Each lift arm on our platform carrier is a hollow box with two 10 mm side plates, their inner faces 76 mm apart. Design the member that closes the box along its upper edge.

Datum is the lift pivot, with the arm lowered, x to the rear and z up. The side plates' upper edge runs through (66, 73), (−1353, −76), (−1600, −59), (−1717, −125), (−2063, −647) and (−2150, −1160). Its corners are rounded, the one at (−2063, −647) to 300 mm. Bosses of 90 mm diameter sit between the plates at (0, 0) and (−2070, −1085). A cylinder eye of 80 mm diameter works at (−1250, −396).

With the platform full and at greatest reach, bending puts up to 55 kN of pull along this member. Weather and grit get everywhere. We build 24 arms a year.

The member works as the tension flange of a box, so it should be one continuous strip without a joint at the knee.

I cut it by laser from 8 mm S355, 76 mm wide to fit between the side plates, and form two bends of about 50° and 25°. Their inside radius is 80 mm, ten times the thickness. That is gentle on the steel and avoids a sharp corner in a loaded flange. If the strip took all the pull, the stress would be 55,000 / (76 × 8) = 90 MPa.

Its outer face lies at least 5 mm below the plates' edges, which leaves a corner for a fillet weld along both sides. It follows a simpler line than the edge and runs up to 51 mm deep at the knee.

The strip starts 60 mm ahead of the pivot and ends 100 mm above the tip axis, clear of both bosses. The cylinder eye is far below it.

CAD program (FreeCAD, mm):

```python
"""Arm top."""

import math
import FreeCAD as App
import Part
from FreeCAD import Vector

ARM_W = 96
ARM_T = 10
ARM_FLANGE_T = 8
ARM_TOP_LINE = [(-60, 52), (-1700, -125), (-2054, -651), (-2108, -985)]


def rounded(corners):
    """A closed outline through corners (u, v), or (u, v, radius) where the corner is rounded."""
    runs = []
    for before, here, after in zip([corners[-1], *corners[:-1]], corners, [*corners[1:], corners[0]]):
        at = Vector(here[0], 0, here[1])
        back, on = ((Vector(p[0], 0, p[1]) - at).normalize() for p in (before, after))
        radius, half = (*here, 0)[2], back.getAngle(on) / 2
        cut = radius / math.tan(half)
        runs.append((at + back * cut, at + (back + on).normalize() * (radius / math.sin(half) - radius), at + on * cut))
    edges = []
    for (start, middle, end), (following, _, _) in zip(runs, [*runs[1:], runs[0]]):
        if (end - start).Length > 1e-6:
            edges.append(Part.Arc(start, middle, end).toShape())
        if (following - end).Length > 1e-6:
            edges.append(Part.LineSegment(end, following).toShape())
    return Part.Face(Part.Wire(edges))


def beside(line, distance):
    """The corners of a line that runs this far to the left of another."""
    points = [Vector(p[0], p[1], 0) for p in line]
    lefts = [Vector(0, 0, 1).cross(b - a).normalize() for a, b in zip(points, points[1:])]
    moved = [p + (a + b) * (distance / (1 + a.dot(b))) for p, a, b in zip(points, [lefts[0], *lefts], [*lefts, lefts[-1]])]
    return [(p.x, p.y) for p in moved]


def folded(line, thickness, radius):
    """The section of a bent sheet: one face runs through line, the metal lies to its left, and radius is inside each bend."""
    turns = [0, *((b[0] - a[0]) * (c[1] - b[1]) - (b[1] - a[1]) * (c[0] - b[0]) for a, b, c in zip(line, line[1:], line[2:])), 0]
    near = [(*p[:2], bool(turn) * (radius + thickness * (turn > 0))) for p, turn in zip(line, turns)]
    far = [(*p, bool(turn) * (radius + thickness * (turn < 0))) for p, turn in zip(beside(line, thickness), turns)]
    return rounded(near + far[::-1])


ARM_GAP = ARM_W - 2 * ARM_T
line = ARM_TOP_LINE

section = folded(line, ARM_FLANGE_T, 80)
section.translate(Vector(0, -ARM_GAP / 2, 0))
flange = section.extrude(Vector(0, ARM_GAP, 0))

result = flange
Part.show(result)
```
